- Holds a cable conduit beside a robot's lower arm, at two places along it.
- Datum: midway between two M8 threads, 44 mm apart across the arm, in cast bosses about 25 mm across at their faces. The bosses stand proud of the arm and leave 8 to 10 mm behind the clamp for its nuts. x runs along the arm.
- Conduit clamp, bought: foot 28 × 72 mm, two M5 bolts 58 mm apart, nuts behind. Its centre is at x 54, y −16, and its bolt line is turned 16° from square to the arm, its +y end toward +x.
- The conduit, 34.5 mm outside, also needs a place for cable ties on the other side of the screws.
- At the second place the clamp lies the opposite way along the arm.
- Load: about 100 N from the swinging conduit.
- Oil mist, dust, hands nearby.
- 800 a year, two on each robot.

One flat blank can serve both places, because turning it over reverses the clamp. So there are no bends and no left and right versions: 3 mm S355, laser-cut and powder coated.

Two 9 mm holes take the M8 screws, and two 5.5 mm holes take the clamp's bolts at the required angle. The sheet widens under the clamp to support its whole foot.

Toward the other side runs a tongue 24 mm wide, out to x −78. Three pairs of notches keep cable ties from sliding along it.

On the clamp's side the weakest section lies through the M8 holes, where 50 mm of width remains. There 100 N at 54 mm gives 5400 / (50 × 3² / 6) = 72 MPa, far below the steel's yield strength. The tongue is weaker, with 17 mm between its notches. If a tie in the outermost pair took the whole 100 N, its lever of 39.7 mm would give 3970 / (17 × 3² / 6) = 156 MPa at the innermost pair. That is under half the yield strength, but much for a load that returns with every swing, so a tie that carries the conduit goes in the innermost pair. The outer corners are rounded for hands and coating. The notches' corners have radii of 1 mm, inside and out: sharp ones would scratch hands, and cracks would start from them as the conduit swings.

The model, in CadQuery:

```python
"""Arm bracket."""

import cadquery as cq

CLEAR = {3: 3.4, 4: 4.5, 5: 5.5, 6: 6.6, 8: 9, 10: 11, 12: 13.5, 16: 17.5}
BRACKET_SPAN = 44
SHEET = 3
CLAMP_SPAN = 58
CLAMP_AT = (54, -16)
CLAMP_TURN = -16

# corners (x, y, radius), with a tongue for cable ties from x = -20 out to -78
OUTLINE = [
    (-16, 34, 8), (-20, 12, 3), (-78, 12, 2), (-78, -12, 2), (-20, -12, 3), (-16, -34, 8),
    (14, -34, 20), (32, -52, 8), (84, -62, 5), (110, 12, 5), (22, 34, 20),
]
NOTCHES = [(-20 - 58 * (k + 0.7) / 3, y) for k in range(3) for y in (-12, 12)]

plate = cq.Workplane("XY").polyline([(x, y) for x, y, r in OUTLINE]).close().extrude(SHEET)
for x, y, r in OUTLINE:
    plate = plate.edges(cq.selectors.NearestToPointSelector((x, y, SHEET / 2))).fillet(r)

# the notches are rounded for hands and against cracks
plate = plate.cut(cq.Workplane("XY").pushPoints(NOTCHES).rect(4, 7).extrude(SHEET))
plate = plate.edges("|Z").edges(cq.selectors.BoxSelector((-75, -13, -1), (-30, 13, SHEET + 1))).fillet(1)

result = (
    plate
    .faces(">Z").workplane(origin=(0, 0, 0))
    .pushPoints([(0, BRACKET_SPAN / 2), (0, -BRACKET_SPAN / 2)])
    .hole(CLEAR[8])
    .faces(">Z").workplane(origin=(*CLAMP_AT, 0))
    .polarArray(CLAMP_SPAN / 2, CLAMP_TURN + 90, 360, 2)
    .hole(CLEAR[5])
)
```
